Output spindle of a 1 N m screwdriver, up to 1,100 rpm. It passes torque to a bit holder that slides 4 mm inside it. Datum: front face of the front bearing.

- Bearings 8 x 16 x 5 at 0 and 32
- Holder's shank: 5.99 ground, rear end at 30 when out; it must bottom at 34
- Two opposite rows of five 3 mm balls, centres 3.5 from the axis, from 9 to 24 when out; they roll 2 rearward
- Sleeve over the balls: bore 10, outside 12, length 23, starting at 8
- Drive shaft from behind: 5.96 round with flats 4.46 apart, end at 43.5; passes no thrust
- A spring presses on the front face with up to 18 N
- A fixed part stands at 53
- Greased, 300 a year

The balls press with 1,000/(10 x 3.5) = 29 N each on small contact spots, so the spindle is 100Cr6, turned, slotted, broached, hardened and ground.

The guide is a 6 mm ground bore, 33 long, with its stop floor at 34. Two slots, 3.04 wide, go through the wall from 9 to 26: five balls plus the 2 mm that they roll, half the holder's stroke.

The sleeve must not squeeze the slotted wall, or the bore would close on the shank. The waist is therefore 9.99 and slips in the sleeve; only a land of 10.012 behind the slots grips it. A 12 mm flange stops the sleeve in front.

Bearing seats are 8.005. At the rear, a socket with flats 4.6 apart goes 9 deep and leaves the drive shaft 0.5 short of its end, so no thrust passes. The tail wall is 0.9 there and sees about 16 MPa in torsion. A 2 mm vent joins the two bores.

CAD program (CadQuery, mm):

```python
"""Spindle."""

import cadquery as cq

LIGHT_PRESS = 0.012  # small hardened pins and thin sleeves
BEARING_FIT = 0.005  # k5
GUIDE = 0.01  # g5, ground in ground
RUN = 0.04
EDGE = 0.3  # lead-in and edge break
SPINDLE_BEARING = (8, 16, 5)  # 688
NOSE_X = -20
WAVE_X = NOSE_X + 11.6
WAVE_GAP = 0.4
DRIVE_D = 6
DRIVE_FLATS = 4.5
DRIVE_PLAY = 0.1
SOCKET_L = 9
SPINDLE_L = 52
SPINDLE_X = WAVE_X + WAVE_GAP
CUSHION = 4
TRACK_BALL_D = 3
TRACK_BALLS = 5
TRACK_X = 1
SLOT_W, SLOT_L = TRACK_BALL_D + RUN, TRACK_BALLS * TRACK_BALL_D + CUSHION / 2

# the sleeve is tight on the land only and slips over the slotted waist, so it doesn't close the guide
seat_r = (SPINDLE_BEARING[0] + BEARING_FIT) / 2
waist_r = (10 - GUIDE) / 2
land_r = (10 + LIGHT_PRESS) / 2
tail_r = 7.9 / 2
socket_r = (DRIVE_FLATS + DRIVE_PLAY) / 2

shaft = (
    cq.Workplane("XZ")
    .polyline([
        (0, 0),
        (seat_r - EDGE, 0), (seat_r, EDGE), (seat_r, 5),  # front seat
        (5 - EDGE, 5), (5, 5 + EDGE), (5, 6),  # shoulder
        (6 - EDGE, 6), (6, 6 + EDGE), (6, 8 - EDGE), (6 - EDGE, 8),  # flange
        (waist_r, 8), (waist_r, 26.5),  # waist
        (land_r, 26.5), (land_r, 32 - EDGE), (land_r - EDGE, 32),  # land
        (seat_r, 32), (seat_r, 37),  # rear seat
        (tail_r, 37), (tail_r, SPINDLE_L - EDGE), (tail_r - EDGE, SPINDLE_L),  # tail
        (0, SPINDLE_L),
    ])
    .close()
    .revolve(360, (0, 0, 0), (0, 1, 0))
)

bore = (
    cq.Workplane("XZ")
    .polyline([
        (0, 0),
        (3.3, 0), (3, 0.5),  # lead
        (3, 33.5),  # guide
        (2.9, 33.5), (2.9, 34),  # run-out
        (1, 34), (1, 41),  # vent
        (socket_r, 41), (socket_r, SPINDLE_L),  # socket
        (0, SPINDLE_L),
    ])
    .close()
    .revolve(360, (0, 0, 0), (0, 1, 0))
)

slot = (
    cq.Workplane("XZ")
    .center(0, TRACK_X - SPINDLE_X + SLOT_L / 2)
    .slot2D(SLOT_L, SLOT_W, 90)
    .extrude(2 * waist_r, both=True)
)

# The spindle's socket: a round with two flats.
drive_socket = (
    cq.Workplane("XY", origin=(0, 0, SPINDLE_L - SOCKET_L))
    .circle((DRIVE_D + DRIVE_PLAY) / 2)
    .extrude(SOCKET_L)
    .intersect(
        cq.Workplane("XY")
        .rect(DRIVE_FLATS + DRIVE_PLAY, 2 * DRIVE_D)
        .extrude(2 * SPINDLE_L)
    )
)

spindle = (
    shaft
    .cut(bore)
    .cut(slot)
    .cut(drive_socket)
    .faces(">Z")
    .workplane(origin=(0, 0, SPINDLE_L))
    .cskHole(DRIVE_FLATS, DRIVE_D + 2 * EDGE, 90, depth=2)
)

result = spindle
```
